Oil for a turbopump's ball bearing is stored in a screwed cap below it and has to last 15,000 h, with the pump standing upright, lying flat or anywhere between. Three of these parts fill the cap's Ø34 bore from its floor, and a 3 mm wick lies on top of them, under a fixed ring 14.5 above the floor; the wick must be held from turning, as it touches a spinning nut. That nut reaches down the axis to 7.5 above the floor and is no wider than Ø8.3 at their level, and they must not touch it. The store works in backing vacuum, and 4,500 parts a year are needed.

An open sump would spill as soon as the pump lay on its side, so the oil is held in felt, whose fine pores keep it in any attitude and feed it to the wick.

Each ring is 4 thick. Three of them and the wick make 3 × 4 + 3 = 15 in a height of 14.5, so the stack is squeezed by 0.5. That keeps the layers in contact, so oil can pass between them, and the friction holds the wick against the nut's drag. The outside is Ø34.5, also 0.5 over its bore, and grips the cap's wall.

The Ø18 hole leaves almost 5 mm round the spinning nut, so that only the wick touches it. In the Ø34 bore the three rings still fill about π / 4 × (34² − 18²) × 12 = 7,800 mm³.

A plain ring of one thickness is cut from sheet felt with a steel-rule die, which suits a soft material and 4,500 a year.

The part in CadQuery (millimetres):

```python
"""Felt ring."""

import cadquery as cq

FELT_D = 34.5
FELT_ID = 18
FELT_T = 4

result = cq.Workplane("XY").circle(FELT_D / 2).circle(FELT_ID / 2).extrude(FELT_T)
```
